- First driver in a small servo's gear train, fixed to the motor's shaft.
- Shaft: 1.5 mm, with a straight raised knurl 1.58 mm across.
- Datum: the motor's front face. The knurl runs from 2.0 to 4.4 mm.
- Mating wheel: acetal, 47 teeth, module 0.3, 20° pressure angle, profile shift -0.35, centre 8.4 mm away, face from 3.4 to 4.4 mm.
- Room: a round well 5.1 mm across with its roof at 5.2 mm. The motor's boss ends at 1.2 mm.
- Motion: up to 13,500 rpm, both ways, in short bursts.
- Load: 3.7 mN m at stall.
- Greased. 2,000 a year.

Centre distance and module leave room for exactly nine teeth: 2 × 8.4 / 0.3 - 47. So few teeth would be undercut, and a shift of +0.35 answers the wheel's -0.35 and keeps their roots thick.

The stall load is small, 3.7 / 1.35 = 2.7 N at the pitch circle. The thin place is the ring between the 1.5 mm bore and the tooth roots, about 0.35 mm. It has to survive being pressed over a knurl, so the material is free-cutting brass, turned and drilled from bar, hobbed, then tumbled to take off burrs.

The wheel uses only 1 mm of tooth, yet the pinion is 2.8 mm long. The extra length covers the whole knurl, which bites into the plain bore and carries the torque. It ends at 4.8 mm, 0.4 mm below the well's roof.

CAD program (build123d, mm):

```python
"""Pinion. z = 0 is its end toward the motor, 2.0 mm in front of the motor's front face."""

import math
from build123d import *

STAGES = [(0.3, 9, 47, 20, 0.35, 0.08), (0.3, 12, 48, 20, 0.35, 0.06), (0.4, 10, 35, 25, 0.2, 0.04), (0.55, 10, 30, 25, 0.2, 0.04)]
ADDENDUM, FLANK_DEPTH = 0.95, 0.85  # in modules; a full round root lies under the flanks
PINION_L = 2.8
PINION_BORE = 1.5


def polar(r, angle):
    return r * math.cos(angle), r * math.sin(angle)


def up(z):
    return Plane.XY.offset(z)


def toothed(plane, module, teeth, angle, shift, thinning, phase):
    """Involute spur teeth with full round roots; phase 0 puts a tooth on +x, 0.5 a gap."""
    alpha, pitch, gap = math.radians(angle), module * teeth / 2, math.pi / teeth
    base, tip = pitch * math.cos(alpha), pitch + module * (shift + ADDENDUM)
    foot = max(base, pitch + module * (shift - FLANK_DEPTH))

    def half(r):
        roll = math.acos(min(base / r, 1))
        return (math.pi / 2 + 2 * shift * math.tan(alpha) - thinning) / teeth + math.tan(alpha) - alpha - math.tan(roll) + roll

    roll = math.acos(base / foot)
    lean = roll + gap - half(foot)
    root = base * (1 / math.cos(lean) - math.tan(lean) + math.tan(roll))  # bottom of the arc that blends into both flanks
    radii = [foot + (tip - foot) * k / 4 for k in range(5)]
    with BuildSketch(plane) as sketch:
        with BuildLine():
            for k in range(teeth):
                middle = 2 * gap * (k + phase)
                rising = Spline(*[polar(r, middle - half(r)) for r in radii])
                falling = Spline(*[polar(r, middle + half(r)) for r in reversed(radii)])
                ThreePointArc(rising @ 1, polar(tip, middle), falling @ 0)
                ThreePointArc(falling @ 1, polar(root, middle + gap), polar(foot, middle + 2 * gap - half(foot)))
        make_face()
    return sketch.sketch


def pinion_teeth(z, stage):
    module, teeth, _, angle, shift, thinning = STAGES[stage]
    return toothed(up(z), module, teeth, angle, shift, thinning, 0)


with BuildPart() as pinion:
    extrude(pinion_teeth(0, 0), PINION_L)
    Hole(PINION_BORE / 2)

result = pinion.part
```
